A rotor blade of a heavy drone is too thick to mould in one go, because no wall may exceed 4.5 mm. This part is its core; a skin of PA6-GF30 is moulded round it afterwards and must bond to it.

Measured from the blade's pivot, x toward the tip, leading edge on +y:

- The finished eye is 42 mm across and 12 mm thick, and later takes an 18 mm bush. A pin in the skin's mould passes through it.
- Finished sections: 57 mm chord and 10 mm thick at x = 95; 80 and 9.6 at 180; 75 and 8.8 at 250; 50 and 5.8 at 440; 39 and 4.2 at 540. The tip is at 646. At these five sections the leading edge lies 22, 28, 27, 19 and 15 mm ahead of the pivot, and the chord line crosses y = 0 at 1, 4, 7, 18 and 24 mm above the eye's middle.
- The blade twists from 19° at x = 130 to 7° at the tip, and its tail thins to about 1 mm.
- It must stay centred while the skin is injected.
- The whole blade pulls 3.9 kN at its pivot.
- 160,000 a year.

The skin has to bond to it, so I use the same glass-filled nylon. The thickness follows from the wall rule. I make the spar half the blade's thickness less 1.1 mm, between 1.1 and 4.2 mm. Where the blade is 9.6 mm thick, that gives 3.7 mm of spar and just under 3 mm of skin on each face. Round the eye the spar is a 4.4 mm plate, 36 mm wide, which leaves 3.8 mm above and below it and a 3 mm rim.

It needn't fill the whole chord. Toward the tail the blade itself thins below 4.5 mm, so from x = 95 the spar stops at about two thirds of the chord, and at less further out. It ends at x = 540, where the whole blade is only 4.2 mm thick.

Thirteen pips, 2.5 mm across, reach the finished surface and hold the spar in the middle of the second mould from x = 92 outward. The eye is drilled and reamed to 17.95 mm, which locates it on the pin there, but only sideways: with those pips alone, the nearest of them 92 mm away, the plate could still slide along the pin while the skin flows in. So three more pips, 2.5 mm across and evenly spaced 13.5 mm from the pivot, stand 3.8 mm out of each face of the plate and keep it in the middle of the eye's 12 mm.

The part in CadQuery (millimetres):

```python
"""Spar CCW."""

from math import radians, sqrt, tan
import cadquery as cq

BLADE_ROOT = (42, 12)
BLADE_BUSH = 18
BLADE = [(26, 20.2, -20.2, 0, 11.6, 0), (45, 19, -20.5, 2, 11, 0), (65, 19, -24, 7, 10.5, 0), (95, 22, -35, 15, 10, 1), (130, 26, -47, 19, 10, 2), (180, 28, -52, 18, 9.6, 4),
         (250, 27, -48, 15, 8.8, 7), (340, 23, -40, 12, 7.4, 12), (440, 19, -31, 10, 5.8, 18), (540, 15, -24, 8, 4.2, 24), (610, 11, -20, 7, 3, 29), (646, 4, -18, 7, 2, 32)]
SPAR = [(0.08, 0.92), (0.08, 0.92), (0.07, 0.86), (0.05, 0.68), (0.04, 0.67), (0.04, 0.66), (0.04, 0.63), (0.05, 0.57), (0.07, 0.48), (0.14, 0.34)]  # its share of the chord at each station
SPAR_T, SPAR_RIM, SPAR_PIP = (1.1, 4.2), 3, 2.5  # thinnest and thickest; the skin round its eye; pips that centre it in the second mould
SIDES = (-1, 1)


def slope(angle):
    return tan(radians(angle))


CHORD, SPAR_CHORD = [0, 0.04, 0.12, 0.3, 0.5, 0.75, 1], [0, 0.2, 0.45, 0.7, 1]
FULLNESS = [0, 0.55, 0.9, 1, 0.66, 0.24, 0]  # a full nose and a thin tail keep the mass forward, against flutter
BLADE_EDGE, BLADE_CAMBER, BLADE_GATE = 1.0, 0.04, 0.5 - BLADE_ROOT[0] / 2  # the gate lies on a flat behind the eye
BLADE_EYE = BLADE_BUSH - 0.05


def blade_section(station, c):
    """A point of the camber line at this share of the chord, and the thickness there."""
    x, nose, tail, angle, thick, rise = station
    camber, edge, y = BLADE_CAMBER * (nose - tail) * min(1, angle / 12), max(BLADE_EDGE, 13 - x / 7), nose + (tail - nose) * c
    k = next((i for i, share in enumerate(CHORD) if share > c), len(CHORD) - 1)
    full = FULLNESS[k - 1] + (FULLNESS[k] - FULLNESS[k - 1]) * (c - CHORD[k - 1]) / (CHORD[k] - CHORD[k - 1])
    return cq.Vector(x, y, rise + y * slope(angle) + 4 * camber * c * (1 - c)), edge + (thick - edge) * full


def blade_line(station, face):
    """Points of a section from nose to tail: face 1 is the upper side, -1 the lower, 0 the camber line."""
    return [at + cq.Vector(0, 0, face * thick / 2) for at, thick in (blade_section(station, c) for c in CHORD)]


def spar_line(station, share, face):
    points = (blade_section(station, share[0] + (share[1] - share[0]) * c) for c in SPAR_CHORD)
    return [at + cq.Vector(0, 0, face * min(max(thick / 2 - 1.1, SPAR_T[0]), SPAR_T[1]) / 2) for at, thick in points]


def aerofoil(lower, upper, shares):
    return cq.Wire.assembleEdges([
        cq.Edge.makeSpline(upper, parameters=shares),
        cq.Edge.makeLine(upper[-1], lower[-1]),
        cq.Edge.makeSpline(lower, parameters=shares),
        cq.Edge.makeLine(lower[0], upper[0]),
    ])


def blade_root(inset):
    r, long, flat = BLADE_ROOT[0] / 2 - inset, BLADE[0][0] + 1, BLADE_GATE + inset
    y = sqrt(r**2 - flat**2)
    return (
        cq.Workplane("XY")
        .moveTo(long, -r)
        .lineTo(long, r)
        .lineTo(0, r)
        .threePointArc((-0.6 * r, 0.8 * r), (flat, y))
        .lineTo(flat, -y)
        .threePointArc((-0.6 * r, -0.8 * r), (0, -r))
        .close()
    )


def blade_form():
    sections = [aerofoil(*[blade_line(station, face) for face in SIDES], CHORD) for station in BLADE]
    return (
        blade_root(0)
        .extrude(BLADE_ROOT[1] / 2, both=True, taper=1)
        .union(cq.Workplane(obj=cq.Solid.makeLoft(sections)))
    )


def spar_form():
    """Its pips stand past the blade's faces."""
    rows = [*[(station, share, c) for station, share in zip(BLADE[3:], SPAR[3:-1]) for c in (0.2, 0.8)], (BLADE[len(SPAR) - 1], SPAR[-1], 0.5)]
    points = [blade_section(station, start + (end - start) * c)[0] for station, (start, end), c in rows]
    sections = [aerofoil(*[spar_line(station, share, face) for face in SIDES], SPAR_CHORD) for station, share in zip(BLADE, SPAR)]
    pips = cq.Workplane("XY", origin=(-3, 0, 0)).pushPoints(points).cylinder(14, SPAR_PIP / 2)
    root_pips = cq.Workplane("XY").polarArray(13.5, 0, 360, 3).cylinder(14, SPAR_PIP / 2)  # these keep the plate at mid-height in the eye, clear of the gate
    return (
        blade_root(SPAR_RIM)
        .extrude(SPAR_T[1] / 2 + 0.1, both=True, taper=1)
        .union(cq.Workplane(obj=cq.Solid.makeLoft(sections, True)))
        .union(pips)
        .union(root_pips)
    )


eye = cq.Workplane("XY").cylinder(BLADE_ROOT[1] + 1, BLADE_EYE / 2)

result = spar_form().intersect(blade_form()).cut(eye)
```
